This is the upright on the free side of a framed cupboard door. Take x from its inner edge outwards, y from the door's front face, z from mid-height.

The jamb's face is at x 38.5, and the opening is 709 mm high; leave 2.5 mm all round. Door rails, 36 mm high, end against the inner edge at top and bottom, with tenons 12 long at y 9 to 15. A floating panel with an edge in the same plane enters by 9.5 mm. A moulding is glued to the inner edge, from y 0 to 9.

The knob has an 18 mm foot and an M4 thread 12 deep, at x 18, z 19.5. Its M4 x 30 screw comes from behind with 1.9 mm of washers. A steel strike for the catch lies on the rear face, with two 3 x 12 screws at x 18, z -63 and -40.

A user may push or pull the knob with 100 N. Needed: 400 a year.

The gaps fix the outline at 36 x 704 mm. Thickness is free, and 20 mm suits the knob: 30 − 20 − 1.9 leaves 8.1 mm of screw in a 12 mm thread.

Strength is ample. With 100 N at mid-height between rails 668 mm apart, the moment is 16 700 N·mm. The section at the knob hole, less the groove, has a modulus of about 1980 mm³, so the stress is 8 MPa, low for solid cherry.

One groove, 6.2 mm wide and 12.2 deep, takes both tenons and panel, so it runs straight through. It leaves 9 mm in front, the moulding's glue face, and 4.8 behind.

The 4.5 mm knob hole passes 3.5 mm from the groove. The strike's pilots are 2 mm and 12 deep, and don't reach the front.

The three outer front edges are eased by 2 mm. The inner one stays square, because the moulding closes against it.

The model, in CadQuery:

```python
"""Left knob stile."""

import cadquery as cq

BOARD = 18  # thickness of the cupboard's floor, whose top is the bottom of the door opening
EASE = 2  # radius of the front edges
UNDER, HEAD = 459, 1186  # underside of the cupboards, top of the door openings
TONGUE = 6
FIT = 0.2
SILL = UNDER + BOARD
WIDE_CLEAR = 4.5
SMALL_PILOT = 2
PILOT_DEPTH = 12
GAP, DOOR_T, DOOR_FRAME = 2.5, 20, 36
GROOVE, PANEL_Y = 12, 9
KNOB_Z = 851
DOOR_Z = (SILL + HEAD) / 2
DOOR_H = HEAD - SILL - 2 * GAP
STRIKE_HOLES = (-11.5, 11.5)
CATCH_Z = 780


def door_stile():
    """x = 0 is its inner edge."""
    groove = cq.Workplane("XY", origin=(0, PANEL_Y, 0)).box(
        GROOVE + FIT, TONGUE + FIT, DOOR_H, centered=(False, False, True)
    )
    return (
        cq.Workplane("XY")
        .box(DOOR_FRAME, DOOR_T, DOOR_H, centered=(False, False, True))
        .faces("<Y")
        .edges("not <X")
        .fillet(EASE)
        .cut(groove)
    )


result = (
    door_stile()
    .copyWorkplane(cq.Workplane("ZX", origin=(DOOR_FRAME / 2, DOOR_T, 0)))
    .pushPoints([(KNOB_Z - DOOR_Z, 0)])
    .hole(WIDE_CLEAR, DOOR_T)
    .pushPoints([(CATCH_Z - DOOR_Z + z, 0) for z in STRIKE_HOLES])
    .hole(SMALL_PILOT, PILOT_DEPTH)
)
```
